- Holds the left side of a quadcopter's tilting pilot camera and keeps frame vibration from it. Datum: x aft, z up from the ground, y from the centreline.
- The camera's side is at y = -10. Its upper M2 hole, the pivot, is at x = -92.5, z = 30.5; the lower is 16 away, straight below when level. Each takes an M2 x 4 button head screw, its head 3.5 across and 1.3 high.
- Tilt: level to at least 35 degrees up, set by finger, held at 8 g. The camera weighs 12 g.
- A metal cheek has its inner face at y = -12 and a window with corners (x, z) at (-105.5, 36), (-88, 36), (-98, 14), (-111.5, 14), (-115.3, 18.3), rounded 1.6. A groove 1 deep and 4.2 wide follows the lower hole's path.
- A 6 mm bar crosses at (-117.3, 13.8).
- Decks at z = 9 and 41.
- Outdoor use; 4,000 a year.

Vibration and finger adjustment both point to a soft sheet held by friction. Silicone of 30 Shore A, compression moulded, does both jobs.

The gap between camera and cheek is 2 mm and the sheet is 2.3, so assembly squeezes it by 0.3. The camera needs about 8 N mm at the pivot at 8 g; the friction that the squeeze gives is to be tested.

A plug 1.5 high sits in the cheek's window and locates the damper without a fastener. The upper screw has a round hole, the lower an arc slot of 16 radius. The slot's ends stop the camera at 0 and 40 degrees, which covers the 35 asked.

Both screw heads lie in pockets 4.2 wide, on a floor that is 1.5 thick when squeezed; the lower head's top runs in the cheek's groove. The lower front corner is cut off at a slope and clears the crossing bar by 0.8 mm. A low forked rib decorates the plug.

The part in CadQuery (millimetres):

```python
"""Left damper."""

import math
import cadquery as cq

M2_HOLE = 2.2
CHEEK_Y, CHEEK_T = 12, 5
CHEEK_WINDOW = [(-105.5, 36), (-88, 36), (-98, 14), (-111.5, 14), (-115.3, 18.3)]
CHEEK_WINDOW_R = 1.6
EYE = (-92.5, 30.5)
EYE_MOST = 40
EYE_HOLES = 16
EYE_W = 20
DAMPER = [(-106, 38, 1), (-86, 38, 1), (-87, 22, 3), (-87, 10.5, 2), (-97, 10.5, 3), (-111, 12, 2), (-116.5, 19, 2)]
DAMPER_PLUG, DAMPER_FLOOR, DAMPER_SQUEEZE, EYE_HEAD_ROOM = 1.5, 1.5, 0.3, 4.2  # cheeks and screw heads press the silicone, 30 Shore A, on the camera


def outline(plane, corners, radius=0):
    """A closed wire round the corners (x, y) or (x, y, radius)."""
    points = [cq.Vector(c[0], c[1]) for c in corners]
    radii = [c[2] if len(c) > 2 else radius for c in corners]
    for i, (point, r) in enumerate(zip(points, radii)):
        back = (points[i - 1] - point).normalized()
        ahead = (points[(i + 1) % len(points)] - point).normalized()
        half = back.getAngle(ahead) / 2
        start = point + back * (r / math.tan(half))
        middle = point + (back + ahead).normalized() * (r / math.sin(half) - r)
        end = point + ahead * (r / math.tan(half))
        plane = plane.lineTo(start.x, start.y) if i else plane.moveTo(start.x, start.y)
        plane = plane.threePointArc((middle.x, middle.y), (end.x, end.y))
    return plane.close()


def side_view(y):
    """The plane at y on which sketches read (x, z); it faces left."""
    return cq.Workplane("XZ", origin=(0, y, 0))


def polar(center, radius, angle):
    """The point at radius and angle from the center."""
    a = math.radians(angle)
    return center[0] + radius * math.cos(a), center[1] + radius * math.sin(a)


def eye_arc(plane, width):
    """The way of the flight camera's lower screw."""
    start, end = 270 - EYE_MOST, 270
    middle = (start + end) / 2
    inner, outer = EYE_HOLES - width / 2, EYE_HOLES + width / 2
    return (
        plane.moveTo(*polar(EYE, inner, start))
        .threePointArc(polar(EYE, inner, middle), polar(EYE, inner, end))
        .threePointArc(polar(polar(EYE, EYE_HOLES, end), width / 2, end + 90), polar(EYE, outer, end))
        .threePointArc(polar(EYE, outer, middle), polar(EYE, outer, start))
        .threePointArc(polar(polar(EYE, EYE_HOLES, start), width / 2, start - 90), polar(EYE, inner, start))
        .close()
    )


def make_left_damper():
    inside = EYE_W / 2 - DAMPER_SQUEEZE
    face = CHEEK_Y + DAMPER_PLUG
    damper = outline(side_view(-inside), DAMPER).extrude(CHEEK_Y - inside)
    plug = outline(side_view(-CHEEK_Y), CHEEK_WINDOW, CHEEK_WINDOW_R).offset2D(-0.05).extrude(DAMPER_PLUG)
    rib = outline(  # forked rib
        side_view(-face),
        [(-109, 26.5), (-108.2, 28), (-99.5, 22.8), (-95, 25.6), (-95.6, 24), (-99.5, 20.9)],
        0.3,
    ).extrude(0.6)
    damper = damper.union(plug).union(rib)

    for y, width in ((inside, M2_HOLE - 0.1), (EYE_W / 2 + DAMPER_FLOOR, EYE_HEAD_ROOM)):
        damper = damper.cut(eye_arc(side_view(-y), width).extrude(CHEEK_T))
        damper = damper.cut(side_view(-y).moveTo(*EYE).circle(width / 2).extrude(CHEEK_T))
    return damper


result = make_left_damper()
```
